- Lies under a lock screw's washer and spreads its clamping force over a slotted bracket arm. It must not turn as the screw is tightened.
- Datum: the slot's centre line, and the arm's rear edge.
- Arm: flat top, 31.3 mm long, reaching 4.5 mm to one side of the line and 4 mm to the other. The slot is 4.4 mm wide, from 9.8 to 26.3 mm ahead of the edge.
- Lock screw: M3 with a 9 mm washer. It stands 15.3 mm ahead of the edge at mid travel, and the arm moves 3 mm each way under it.
- A wall rises 5 mm from the line on the 4.5 mm side, from 1.2 mm behind the arm's rear edge to 14.3 mm ahead of it. Below the level of the arm's top, the block that carries it comes out to 3.85 mm from the line.
- Hold: the clamped arm must not slide under 150 N along its travel. At a friction of 0.15 that takes a clamping force of 1000 N.
- Annual quantity: 400.

This is a flat strip with one bend, so it is laser-cut from 0.61 mm stainless 304 and needs no tooling. The steel face also keeps the washer off the arm while the screw is tightened.

The plate is 8 mm wide and reaches 28.3 mm ahead of the arm's rear edge. Its slot matches the arm's, 4.4 × 16.5 mm, so the screw passes through both over the whole travel, and the washer never runs off the plate's ends. A 2 mm web closes the slot at the front.

At the rear a tab is bent down, 4 mm high with the plate's thickness included. It hooks behind the arm, beside the block under the wall. Tightening swings the plate's rear toward the wall, and the tab's side meets the block, 0.25 mm away. With the slot's 0.7 mm of play on the screw, the plate stops after 3 to 4°. If it lies too far back for that, its edge meets the wall within 9°. So a plate that is left loose does turn, and misses the brief. Whoever locks the arm must first hold the plate forward, with its tab against the arm, and turn it clockwise until it stops; the screw then can't turn it any further. The tab stands 0.7 mm off the arm, which gives the bend's inside radius room at the arm's edge. The front corners are rounded to 2 mm.

The part in OpenSCAD (millimetres):

```openscad
// Clamp plate. Lies on z = 0; its tab hooks down behind the bracket's arm.
//
// x = 0 is the plate's edge toward the wall, 3.6 from the slot's centre line; y = 0 is the arm's rear edge.
// ARM_Y, LOCK_X, LOCK_SLOT_Y, CLAMP_X and CLAMP_END_Y count from the whole lifter's origin instead.

$fn = 96;

ARM_Y = [94.7, 126];
LOCK_X = 12;
LOCK_SLOT = 4.4;
LOCK_SLOT_Y = [104.5, 121];
CLAMP_X = [8.4, 16.4];
CLAMP_END_Y = 123;
CLAMP_THICK = 0.61;
CLAMP_BEND = 0.7;
CLAMP_TAB = 4;
CLAMP_CORNER = 2;
CLAMP_WIDE = CLAMP_X[1] - CLAMP_X[0];
CLAMP_LONG = CLAMP_END_Y - ARM_Y[0];
CLAMP_SLOT = [LOCK_X - CLAMP_X[0], LOCK_SLOT_Y[0] - ARM_Y[0], LOCK_SLOT_Y[1] - ARM_Y[0]];
CLAMP_GAP = 0.7;                            // the tab stands off the arm by its bend

t = CLAMP_THICK;
back = -CLAMP_GAP;
eps = 0.01;

function arc(c, r, from, to, n = 24) =
    [for (i = [0:n]) let (a = from + (to - from) * i / n) c + r * [cos(a), sin(a)]];

// Side view, y to the right and z up; runs past the plate's end, which the outline trims
module angle() {
    bend = [back + CLAMP_BEND, -CLAMP_BEND];
    polygon(concat(
        [[back - t, t - CLAMP_TAB], [back, t - CLAMP_TAB]],
        arc(bend, CLAMP_BEND, 180, 90),
        [[CLAMP_LONG + eps, 0], [CLAMP_LONG + eps, t]],
        arc(bend, CLAMP_BEND + t, 90, 180)
    ));
}

// Top view, with the far corners rounded
module outline() {
    hull() {
        translate([0, back - t - eps])
            square([CLAMP_WIDE, 1]);
        for (x = [CLAMP_CORNER, CLAMP_WIDE - CLAMP_CORNER])
            translate([x, CLAMP_LONG - CLAMP_CORNER])
                circle(CLAMP_CORNER);
    }
}

module slot() {
    hull()
        for (y = [CLAMP_SLOT[1] + LOCK_SLOT / 2, CLAMP_SLOT[2] - LOCK_SLOT / 2])
            translate([CLAMP_SLOT[0], y])
                circle(d = LOCK_SLOT);
}

intersection() {
    translate([-eps, 0, 0])
        rotate([90, 0, 90])
            linear_extrude(CLAMP_WIDE + 2 * eps)
                angle();
    translate([0, 0, t - CLAMP_TAB - eps])
        linear_extrude(CLAMP_TAB + 2 * eps)
            difference() {
                outline();
                slot();
            }
}
```
